Between a robot's body and its load deck we need a part that carries the deck and encloses the foot of a lift. Datum: the tops of four posts, on the centre line.

The posts are 52 mm across, at (±160, ±120), each with an 18 mm cable bore and two M8 threads 32 mm apart, on a line that runs across the deck's corner at 45° to its sides. A lift base of 364 x 284 mm is bolted down on top of this part through the same threads. The deck plate, 540 x 370 mm, has its underside 71.2 mm up and M8 screws at (±240, ±152); its rim hangs down to 41 mm.

For service the whole robot, 67 kg, is hoisted at those four screws, with steel bars beneath to spread the pull. A bellows above pumps air in and out, which must find a way. Visible from the side; 120 a year.

Hoisting sets the strength: 67 kg is 657 N, or about 330 N at each end. I fold a tray from 1.9 mm 5052 aluminium, which takes these bends without cracking, and powder-coat it.

The floor is 372 x 292 mm, just enough to cover the posts. The walls rise at 60°. Only the end walls reach the deck, where they turn out into ledges 352 mm long that take the deck screws. The long sides stop 49 mm up, behind the deck's rim, so they need no second bend.

Even if an end wall worked as a plain cantilever, 330 N x 54 mm on a section 287 x 1.9 mm gives 103 MPa, about half of yield. The screws at the deck hold the ledges, so the real figure is lower.

The corners stay open. That saves four welds and lets the bellows breathe. The floor has 18 mm cable holes and 9 mm screw holes over the posts.

CAD program (CadQuery, mm):

```python
"""Deck pan."""

import math
import cadquery as cq

THIN = 1.9
DECK_T = 4.76
THIN_R = 2
CLEAR = {3: 3.4, 4: 4.5, 5: 5.5, 6: 6.6, 8: 9}
SIDES = (-1, 1)


def four(x, y):
    """The corners of a pattern about the origin."""
    return [(i * x, j * y) for i in SIDES for j in SIDES]


def ring(d, count, start=0):
    """Points on a bolt circle."""
    turns = [math.radians(start + 360 * k / count) for k in range(count)]
    return [(d / 2 * math.cos(a), d / 2 * math.sin(a)) for a in turns]


def sin(angle):
    return math.sin(math.radians(angle))


def cos(angle):
    return math.cos(math.radians(angle))


def tan(angle):
    return math.tan(math.radians(angle))


POST_AT = (160, 120)
POST_BORE = 18
POST_PCD = 32
PAN_Z, PAN_X, PAN_Y, PAN_SLOPE, PAN_SIDE = 326, 186, 146, 60, 56
DECK_Y = 185
DECK_Z = 402
DECK_SCREW = (240, 152)


def folded(points, half, t=THIN, r=THIN_R):
    """A folded strip of half width half: points run along one face, and the metal lies to their left."""
    ways = [(cq.Vector(*b) - cq.Vector(*a)).normalized() for a, b in zip(points, points[1:])]
    near, far, bends = [], [], []
    for point, a, b in zip(points, [ways[0], *ways], [*ways, ways[-1]]):
        across = cq.Vector(-a.y - b.y, a.x + b.x) * (t / (1 + a.dot(b)))
        turn = a.cross(b).z
        near.append(point)
        far.append((point[0] + across.x, point[1] + across.y))
        if abs(turn) > 1e-6:
            radii = (r + t, r) if turn > 0 else (r, r + t)
            bends += [(near[-1], radii[0]), (far[-1], radii[1])]
    strip = (
        cq.Workplane("XZ", origin=(0, half, 0))
        .polyline(near + far[::-1])
        .close()
        .extrude(2 * half)
    )
    for (x, z), radius in bends:
        strip = strip.edges(cq.selectors.NearestToPointSelector((x, 0, z))).fillet(radius)
    return strip


def post_screws(x, y):
    """The two screws of the post at x, y, on a line across the deck's corner at 45° to its sides."""
    return [(x + dx, y + dy) for dx, dy in ring(POST_PCD, 2, -45 if x * y > 0 else 45)]


POST_SCREWS = [p for post in four(*POST_AT) for p in post_screws(*post)]

rise, set_back = DECK_Z - DECK_T - PAN_Z, (THIN + THIN_R) * tan(PAN_SLOPE / 2)
flat_x, flat_y, wide = PAN_X - set_back, PAN_Y - set_back, DECK_Y - 9
end_leg = (rise - THIN) / sin(PAN_SLOPE) - 5


def wall(reach, half, leg):
    """The sloping wall on the +x side, with a flange on top if it is a long one."""

    def slope(s):
        return (reach + s * cos(PAN_SLOPE), s * sin(PAN_SLOPE))

    flare = half + PAN_SIDE * cos(PAN_SLOPE)
    wing = [(4, half), (PAN_SIDE, flare)]
    if leg > PAN_SIDE:
        wing += [(PAN_SIDE + 9, wide), (leg, wide)]
    face = cq.Plane(
        origin=(reach, 0, 0),
        xDir=(cos(PAN_SLOPE), 0, sin(PAN_SLOPE)),
        normal=(-sin(PAN_SLOPE), 0, cos(PAN_SLOPE)),
    )
    sheet = (
        cq.Workplane(face)
        .polyline([(s, -w) for s, w in wing] + wing[::-1])
        .close()
        .extrude(THIN)
    )
    body = folded([(reach - 5, 0), (reach, 0), slope(5)], half).union(sheet)
    if leg > PAN_SIDE:
        body = body.union(
            folded([slope(leg - 1), slope(leg + 5), (DECK_SCREW[0] + 12, rise - THIN)], wide)
        )
    return body


pan = cq.Workplane("XY").rect(2 * flat_x, 2 * flat_y).extrude(THIN)
end = wall(PAN_X, flat_y, end_leg)
side = wall(PAN_Y, flat_x, PAN_SIDE)
for turn, body in ((0, end), (90, side), (180, end), (270, side)):
    pan = pan.union(body.rotate((0, 0, 0), (0, 0, 1), turn))

for places, d in (
    (four(*POST_AT), POST_BORE),
    (POST_SCREWS, CLEAR[8]),
    (four(*DECK_SCREW), CLEAR[8]),
):
    pan = pan.cut(
        cq.Workplane("XY", origin=(0, 0, -1)).pushPoints(places).circle(d / 2).extrude(rise + 2)
    )

result = pan
```
